This is the screw spindle of a hand valve: it turns, rises 38.1 mm and carries the closure. Heights are from its lower end, valve shut.

The lower end pushes on a flat bronze pad with 700 N. A 608 bearing (bore 8 mm, width 7 mm) sits from 2.25 to 9.25 mm and lifts the closure with 170 N. The closure's rim surrounds it up to 12.5 mm.

A fixed bronze nut spans 53.1 to 75.2 mm. It has a 1/2-10 centralising Acme thread, 10.4 mm bore and 12.84 mm root, and is fitted from the top. The spindle must stop against the nut's underside when fully open, without loading the bearing.

The knob's brass bush has a 9.5 mm bore from 79.8 to 94.8 mm and an M4 set screw at 86.8 mm. Torque is up to 2 N·m. Everything is greased, in air, and baked at 150 °C.

All the functions lie on one axis, so the stem is a single turned bar of 304, 93.8 mm long, with the knob's flat milled. Against the bronze nut it doesn't gall.

The lower journal is 8.006 mm, a light press fit for the bearing, which rests against a 10.5 mm neck. An E-clip in a 6 mm groove below the bearing carries the lift. That groove is the weakest section for the push: 700 / 28.3 = 25 MPa.

A 14 mm collar ends at 15 mm. After 38.1 mm of travel it meets the nut, so the open stop bypasses the bearing.

The 12.7 mm thread runs from 19 to 77 mm. Fully open, 18 mm of it is still in the nut. Its crest has 0.14 mm of play in the nut's root, which guides the stem. On both sides of the thread the shank is 9.47 mm, below the 9.7 mm root, so the tool runs out freely and the nut passes over. A flat 3.8 mm from the axis takes the set screw.

The model, in CadQuery:

```python
"""Stem."""

from math import ceil, radians, tan
import cadquery as cq

BREAK = 0.3
CONE_Z = 31.5
SEAT_FACE = 6.5
SEAT_Z = CONE_Z + SEAT_FACE
POCKET_FLOOR = 5
PAD_T = 3
BEARING_BORE = 8
BEARING_W = 7
ECLIP_Z, ECLIP_GROOVE_D, ECLIP_GROOVE_W = 1.5, 6, 0.75  # DIN 6799 6
STEM_Z = SEAT_Z + POCKET_FLOOR + PAD_T
BEARING_Z = STEM_Z + ECLIP_Z + ECLIP_GROOVE_W
ACME_D, PITCH, ACME_ANGLE = 12.7, 2.54, 29  # 1/2-10 centralising Acme: the nut's root guides the stem's crest
ACME_ROOT_D = 9.7
ROOT_W = 0.94
JOURNAL_D, JOURNAL_L, NECK_D = BEARING_BORE + 0.006, BEARING_Z - STEM_Z + BEARING_W, 10.5  # k6 seat
STOP_D, STOP_FROM, STOP_TO = 14, 13, 15  # this collar meets the nut when the valve is open
THREAD_FROM, THREAD_TO, SHANK_D = 19, 77, 9.47
LEAD_IN = (ACME_D - SHANK_D) / 2
FLAT_X, FLAT_L = 3.8, 12
KNOB_Z = 125.8
BUSH_DEPTH = 15
STEM_TOP = KNOB_Z + BUSH_DEPTH - 1 - STEM_Z


def turned(outline):
    """Revolves a closed outline of (diameter, z) about Z."""
    points = [(d / 2, z) for d, z in outline]
    return cq.Workplane("XZ").polyline(points).close().revolve(360, (0, 0), (0, 1))


def sleeve(bore, d, z0, z1):
    return [(bore, z0), (d, z0), (d, z1), (bore, z1)]


def acme_groove(root_d, mouth_d, z0, z1):
    """The turns of a right-hand Acme groove whose middle passes +X at z0."""
    mouth_w = ROOT_W + abs(mouth_d - root_d) * tan(radians(ACME_ANGLE / 2))
    corners = [(root_d, -ROOT_W), (mouth_d, -mouth_w), (mouth_d, mouth_w), (root_d, ROOT_W)]
    helix = cq.Workplane(obj=cq.Wire.makeHelix(PITCH, PITCH, root_d / 2))
    one_turn = (
        cq.Workplane("XZ")
        .polyline([(d / 2, w / 2) for d, w in corners])
        .close()
        .sweep(helix, isFrenet=True, transition="transformed")
    )
    return [one_turn.translate((0, 0, z0 + n * PITCH)) for n in range(-1, ceil((z1 - z0) / PITCH + 0.5))]


stem = turned([
    (0, 0), (JOURNAL_D, 0), (JOURNAL_D, JOURNAL_L), (NECK_D, JOURNAL_L), (NECK_D, STOP_FROM), (STOP_D, STOP_FROM),
    (STOP_D, STOP_TO), (SHANK_D, STOP_TO), (SHANK_D, THREAD_FROM), (ACME_D, THREAD_FROM),
    (ACME_D, THREAD_TO - LEAD_IN), (SHANK_D, THREAD_TO), (SHANK_D, STEM_TOP), (0, STEM_TOP),
])
stem = stem.cut(turned(sleeve(ECLIP_GROOVE_D, NECK_D, ECLIP_Z, ECLIP_Z + ECLIP_GROOVE_W)))
stem = stem.faces("<Z or >Z").edges().chamfer(BREAK)
stem = stem.cut(
    cq.Workplane("XY", origin=(FLAT_X, 0, STEM_TOP - FLAT_L))
    .box(SHANK_D, SHANK_D, FLAT_L, centered=(False, True, False))
)
for groove in acme_groove(ACME_ROOT_D, ACME_D + 0.2, THREAD_FROM, THREAD_TO):
    stem = stem.cut(groove)

result = stem
```
